When a breaker closes, its lever shaft turns 36 degrees. This crank uses that turn to lift a flat locking bar, which then blocks the panel's disconnector.

The shaft is 15 mm in diameter. The bar is 3 mm thick and hangs on a 5 mm shoulder screw with an M4 thread 4 mm long. It is guided vertically, 14.3 mm behind the shaft's axis, at both ends of the swing; the screw moves from 18 degrees below level to 18 above. Take the face beside the bar as datum: the shaft has a 4 mm cross hole 8.2 mm from it, pointing at the screw, for a 4 x 20 spring pin.

A forced disconnector presses down on the screw with 100 N. The back wall is 24 mm behind the axis, and a pawl sweeps past 16 mm from it, above and in front. 2,000 a year.

The bar's line sets the arm: 14.3 / cos 18° = 15 mm, which lifts the bar 9.3 mm.

Hub and arm in one piece suit an investment casting in steel, bored and tapped in one set-up and then zinc-plated. Turning and milling the same shape from bar would waste most of it.

The hub is 22 mm across, so the 20 mm pin lies below its surface. It is 12.5 mm long, enough to carry the cross hole beyond the arm. At 100 N the torque is 1.5 N m, or about 100 N on each end of the pin.

The arm is 4 mm thick, the length of the screw's thread. It tapers to a 5 mm radius round the M4 hole, so its tip reaches 20 mm and clears the wall by 4. On the pawl's side there is only the hub's 11.5 mm root.

The part in CadQuery (millimetres):

```python
"""Interlock crank."""

import math
import cadquery as cq

LOCK_CRANK = (15, -18)
LIGHT_SHAFT_D = 15
LIGHT_HUB_D = 22
LEVER_PIN_D = 4
CAST_R = 2
LEAD_IN = 0.5
FLAG_CRANK_T = 4
FLAG_CRANK_L = 12.5
FLAG_CRANK_PIN = (8.2, -30)


def polar(radius, angle, centre=(0, 0)):
    return (centre[0] + radius * math.cos(math.radians(angle)), centre[1] + radius * math.sin(math.radians(angle)))


eye = (LOCK_CRANK[0], 0)
hub_r = LIGHT_HUB_D / 2

# The arm's flanks are tangent to a circle of 9 mm radius at the hub and one of 5 mm radius at the eye
out = math.degrees(math.acos((9 - 5) / eye[0]))
arm = (
    cq.Workplane("XY")
    .moveTo(*polar(9, -out))
    .lineTo(*polar(5, -out, eye))
    .threePointArc(polar(5, 0, eye), polar(5, out, eye))
    .lineTo(*polar(9, out))
    .close()
    .extrude(FLAG_CRANK_L)
)

# One outline, with its inside corners rounded
blank = (
    cq.Workplane("XY")
    .circle(hub_r + 0.5)
    .extrude(FLAG_CRANK_L)
    .union(arm)
    .edges("|Z")
    .edges("<X")
    .fillet(CAST_R)
)

# Turned profile: a flat arm that blends into the hub
turned = (
    cq.Workplane("XZ")
    .lineTo(100, 0)
    .lineTo(100, FLAG_CRANK_T)
    .lineTo(hub_r + CAST_R, FLAG_CRANK_T)
    .tangentArcPoint((hub_r, FLAG_CRANK_T + CAST_R), relative=False)
    .lineTo(hub_r, FLAG_CRANK_L - 1)
    .tangentArcPoint((hub_r - 1, FLAG_CRANK_L), relative=False)
    .lineTo(0, FLAG_CRANK_L)
    .close()
    .revolve(360, (0, 0), (0, 1))
)

# A hole along the axis with a lead-in at each end
shaft = cq.Workplane("XY").circle(LIGHT_SHAFT_D / 2).extrude(FLAG_CRANK_L)
crank = (
    blank.intersect(turned)
    .cut(shaft)
    .edges("%CIRCLE")
    .filter(lambda e: abs(e.radius() - LIGHT_SHAFT_D / 2) < 1e-4)
    .chamfer(LEAD_IN)
)

cross_pin = (
    cq.Workplane("YZ")
    .center(0, FLAG_CRANK_PIN[0])
    .circle(LEVER_PIN_D / 2)
    .extrude(50, both=True)
)
eye_hole = cq.Workplane("XY").center(*eye).circle(4 / 2).extrude(50, both=True)  # M4

result = crank.cut(cross_pin).cut(eye_hole)
```
